A sheet-metal control box has folded ledges under its lid at front and rear, but its two side walls end in a bare 2 mm edge, too narrow for the foam gasket. Each side needs a support, level with the wall's top, that closes the 124 mm between the ledges and gives the gasket at least 8 mm of width with the wall. The wall has two 5 mm holes for M4 × 8 screws from outside, 7 mm below its top edge, 25 mm from the rear ledge and 16 mm from the front one. The lid squeezes the foam from 3 to 2 mm. 200 a year.

A third folded ledge would meet the other two in the corners, so I fit a separate bar. It is 6061 flat bar, 8 × 14 mm, sawn to 123 mm, which leaves 0.5 mm at each ledge.

Eight millimetres of bar and two of wall make a 10 mm seat. The thickness also gives the screws their thread: an M4 × 8 through the 2 mm wall reaches 6 mm into it, so no nuts are needed inside the box.

With a height of 14 mm the holes lie on the bar's middle line, 7 mm from either edge, and the bar can go in either way up. They are tapped right through in a jig, 24.5 mm from one end and 15.5 from the other. The wall's larger holes let the fitter bring the top level with the ledges before tightening.

CAD program (CadQuery, mm):

```python
"""Lid rail. Carries the gasket along a side wall, from ledge to ledge.
x runs toward the front, and its zero lies 141 mm beyond the front ledge's edge; y and z are measured from the bar's middle, so the wall's top is at z = 7."""

import cadquery as cq

SHEET, BEND_R = 2, 2
SETBACK = SHEET + BEND_R
COVER_REAR = -122
SEAM = 0.5
BOX_REAR = -280
LEDGE = 15
LID_RAIL = (8, 14)
BOX_FRONT = COVER_REAR - SETBACK
RAIL_SCREW_X = (-240, -157)
RAIL_SCREW_D = 4  # tapped through

LID_RAIL_X = (BOX_REAR + LEDGE + SEAM, BOX_FRONT - LEDGE - SEAM)

rail = (
    cq.Workplane("XY")
    .box(LID_RAIL_X[1] - LID_RAIL_X[0], *LID_RAIL)
    .translate((sum(LID_RAIL_X) / 2, 0, 0))
    .copyWorkplane(cq.Workplane("XZ", origin=(0, -LID_RAIL[0] / 2, 0)))
    .pushPoints([(x, 0) for x in RAIL_SCREW_X])
    .hole(RAIL_SCREW_D)
)

result = rail
```
